- Holds and guides a breaker's chisel and passes its thrust to the frame. 1,000 a year.
- Datum: joint face with the cylinder, on the chisel's axis.
- Cylinder: spigot 67.9 mm, 10 long; four M16 tie rods at ±33, ±35, 80 kN each, 24 mm screwed in; an 8 mm dowel at -16, 41, 10 mm in.
- Piston nose: 50 mm diameter, reaches 101 mm in, 113 in a blank blow. The air it pumps needs a breather, M14 x 1.5.
- Rear bush: 62 mm diameter, from 117 to 197; takes 6 kN backwards.
- Front bush: 64 mm, 52 long, flush with the nose at 265.
- Retainer pin: 25 mm, upright, at 199, 27.5 aside. An 8 mm pin across the head at 212, 40 below the axis, locks it. 10 mm bush pins at 186 and 238, 33 to the other side.
- Frame keys: 76 mm wide, centred at 86, faces 45 mm either side of the axis; four M16 bolts each, 36 x 72 mm apart.
- Grease at 162 and 252. Dust, rain, hammering.

Thrust runs from the rear bush to a ledge, then to the keys. The bore is 54 mm behind the bush and 62 mm round it, so the ledge is 4 mm wide and carries 6 kN at about 9 MPa. The next step, to 64 mm, lets both bushes enter from the nose.

The block is 265 x 96 x 100 mm, forged in 42CrMo4, machined, tempered to 30 HRC, with the bush seats ground. Tempered steel suits the highly loaded tie rod threads, tapped 28 mm deep.

Upright grooves 3 mm deep take the keys. They are 0.2 mm wider than the keys, with the play at the rear, so the front flanks bear: 10 MPa at 6 kN. The bolts' 72 mm spacing takes their holes above and below the bore.

The 54 mm chamber clears the piston nose by 2 mm all round. Grease nipples sit in 9 mm recesses, which shelter all but their tips.

CAD program (FreeCAD, mm):

```python
"""Front head."""

import FreeCAD as App
import Part
from FreeCAD import Vector

BOLT = 16
PITCH = 2
BOLT_X = 661
BOLT_DX = 36
BOLT_DZ = 72
KEY_W = 76
KEY_DEPTH = 3
KEY_PLAY = 0.2
CELL_W, CELL_H, EDGE = 96, 100, 1
HEAD_X = 575
NOSE_X = 840
HEAD_L = NOSE_X - HEAD_X
ROD = 16
ROD_Y = 33
ROD_Z = 35
ROD_IN = 24
DOWEL, DOWEL_Y, DOWEL_Z, DOWEL_PLAY = 8, 16, 41, 0.3
SPIGOT_D = 68
SPIGOT_L = 10
CHAMBER_D = 54
PLUG = 14
PLUG_PITCH = 1.5
UPPER_D = 62
UPPER_X = 692
LOWER_D = 64
LOWER_L = 52
PIN_D = 10
PIN_Y = -33
PIN_X = (761, 813)
RETAINER_D = 25
RETAINER_X = 774
RETAINER_Y = 27.5
LOCK_D, LOCK_X, LOCK_Z = 8, 787, -40
GREASE_X = (737, 827)
GREASE_SINK = 9
BREATHER_X, STUD_L = 605, 16  # the breather's place and its thread's length
ROD_PLACES = [(y, z) for y in (-ROD_Y, ROD_Y) for z in (-ROD_Z, ROD_Z)]
BOLT_PLACES = [(BOLT_X - HEAD_X + i * BOLT_DX / 2, j * BOLT_DZ / 2) for i in (-1, 1) for j in (-1, 1)]
KEY_Y = CELL_W / 2 - KEY_DEPTH

X = Vector(1, 0, 0)
Y = Vector(0, 1, 0)
Z = Vector(0, 0, 1)


def holes(places, direction, d, depth):
    return [Part.makeCylinder(d / 2, depth, place, direction) for place in places]


def threads(places, direction, d, depth, thread, tapped):
    """Tapping drill holes and their threads, along the direction."""
    return holes(places, direction, d, depth) + holes(places, direction, thread, tapped)


def step(d, x0, x1):
    return [(x0, d), (x1, d)]


# (x, diameter)
HEAD_BORE = [(0, SPIGOT_D + 2), *step(SPIGOT_D, 1, SPIGOT_L + 1), *step(CHAMBER_D, SPIGOT_L + 1, UPPER_X - HEAD_X),
             *step(UPPER_D, UPPER_X - HEAD_X, HEAD_L - LOWER_L), *step(LOWER_D, HEAD_L - LOWER_L, HEAD_L - 1), (HEAD_L, LOWER_D + 2)]
KEY_GROOVE = (BOLT_X - HEAD_X - KEY_W / 2 - KEY_PLAY, BOLT_X - HEAD_X + KEY_W / 2)

body = Part.makeBox(HEAD_L, CELL_W, CELL_H, Vector(0, -CELL_W / 2, -CELL_H / 2))
body = body.makeChamfer(EDGE, [e for e in body.Edges if abs(e.tangentAt(e.FirstParameter).x) > 0.9])

key_grooves = [
    Part.makeBox(KEY_GROOVE[1] - KEY_GROOVE[0], 2 * KEY_DEPTH, CELL_H,
                 Vector(KEY_GROOVE[0], y - KEY_DEPTH, -CELL_H / 2))
    for y in (-CELL_W / 2, CELL_W / 2)
]
bore = []
for (x0, d0), (x1, d1) in zip(HEAD_BORE, HEAD_BORE[1:]):
    if x0 == x1:
        continue
    if d0 == d1:
        bore.append(Part.makeCylinder(d0 / 2, x1 - x0, Vector(x0, 0, 0), X))
    else:
        bore.append(Part.makeCone(d0 / 2, d1 / 2, x1 - x0, Vector(x0, 0, 0), X))
body = body.cut(key_grooves).cut(bore)

# tie rod threads
rod_places = [Vector(0, y, z) for y, z in ROD_PLACES]
body = body.cut(threads(rod_places, X, ROD - PITCH, ROD_IN + 10, ROD, ROD_IN + 4))

# A dowel is tight in the cylinder and free in the head.
body = body.cut(Part.makeCylinder((DOWEL + DOWEL_PLAY) / 2, 11, Vector(0, -DOWEL_Y, DOWEL_Z), X))

# bolt threads
for side in (-1, 1):
    bolt_places = [Vector(x, side * KEY_Y, z) for x, z in BOLT_PLACES]
    body = body.cut(threads(bolt_places, Y * -side, BOLT - PITCH, 31, BOLT, 26))

# retainer hole
body = body.cut(holes([Vector(RETAINER_X - HEAD_X, RETAINER_Y, -CELL_H / 2)], Z, RETAINER_D, CELL_H))

# bush pin holes
body = body.cut(holes([Vector(x - HEAD_X, PIN_Y, -CELL_H / 2) for x in PIN_X], Z, PIN_D, CELL_H))

# lock pin hole, right across
body = body.cut(holes([Vector(LOCK_X - HEAD_X, -CELL_W / 2 - 1, LOCK_Z)], Y, LOCK_D, CELL_W + 2))

# recesses for the nipples, grease nipple seats
grease_places = [Vector(x - HEAD_X, 0, -CELL_H / 2) for x in GREASE_X]
body = body.cut(holes(grease_places, Z, 18, GREASE_SINK))
body = body.cut(threads([p + Z * GREASE_SINK for p in grease_places], Z, 9, 12, 10, 8))

# breather seat
breather_places = [Vector(BREATHER_X - HEAD_X, 0, -CELL_H / 2)]
body = body.cut(threads(breather_places, Z, PLUG - PLUG_PITCH, 25, PLUG, STUD_L + 2.5))

result = body.removeSplitter()
Part.show(result)
```
